Three members under a roller conveyor hold its two long sides parallel. Please make all three alike; that comes to 120 a year.

The sides are 1,420 mm apart over their outer faces. Each has a lower flange, 40 mm deep and turned inwards, and your member is welded against the undersides of these flanges. Its ends come flush with the outer faces. People walk past there, so the ends must be closed.

A board that rubs along its guides can push the sides apart or together with 500 N.

One of the three also holds a photocell that looks straight up between the rollers. It has an M18 thread and two nut faces of 24 mm across flats. Its axis is 360 mm from the middle, towards the front, and 18 mm right of the member's centreline. Wood dust settles on everything.

A shallow channel with its web up gives flat faces to weld to the flanges and a flat seat for the photocell. It is folded from 3 mm S235 sheet, 80 mm wide and 35 mm high. Taken straight along the member, the 500 N push puts only about 1 MPa on its section.

The ends are closed by tabs folded down from the same blank, so no end plates are needed. The long flanges stop 8 mm short of each end, which leaves room for the tabs' bends. The tabs are 65.8 mm wide and stay 1 mm clear of the inside bends of the long flanges. Over the tabs the piece measures 1,420 mm, flush with the conveyor's sides.

An 18.5 mm hole takes the photocell. All three members get it, so any of them fits any place.

CAD program (CadQuery, mm):

```python
"""Cross channel."""

import cadquery as cq

sheet_t = 3.04
conveyor_y = 2260
conveyor_w = 1420
cross_size = (conveyor_w, 80, 35)
cross_relief = 8
laid_cell = (18, 1900)


def rounded_bar(length, width, high, r):
    """A bar along x that stands on z = 0, with its two long lower edges rounded."""
    return (
        cq.Workplane("XY")
        .box(length, width, high, centered=(True, True, False))
        .edges("|X and <Z")
        .fillet(r)
    )


def channel(length, web, leg, t):
    """Sheet folded to a U along x: the web lies on z = 0, the inside radius is one thickness."""
    inside = rounded_bar(length, web - 2 * t, leg - t, t).translate((0, 0, t))
    return rounded_bar(length, web, leg, 2 * t).cut(inside)


def cut_out(sheet, cuts, t):
    """Round holes (x, y, d) in the part of a sheet that lies on z = 0."""
    for x, y, d in cuts:
        sheet = sheet.cut(cq.Workplane("XY").center(x, y).circle(d / 2).extrude(t))
    return sheet


cell_hole = 18.5
cross_cuts = [(laid_cell[1] - conveyor_y, laid_cell[0], cell_hole)]
cross_tab = cross_size[1] - 4 * sheet_t - 2


def make_cross_channel():
    """Drawn upside down: from the middle of the web's top face, x points to the back, y to the right and z down.
    Its ends are closed by tabs, folded clear of the long flanges."""
    length, web, high = cross_size
    ends = channel(cross_tab, length, high, sheet_t).rotate((0, 0, 0), (0, 0, 1), 90)
    sheet = channel(length - 2 * cross_relief, web, high, sheet_t).union(ends)
    return cut_out(sheet, cross_cuts, sheet_t)


result = make_cross_channel()
```
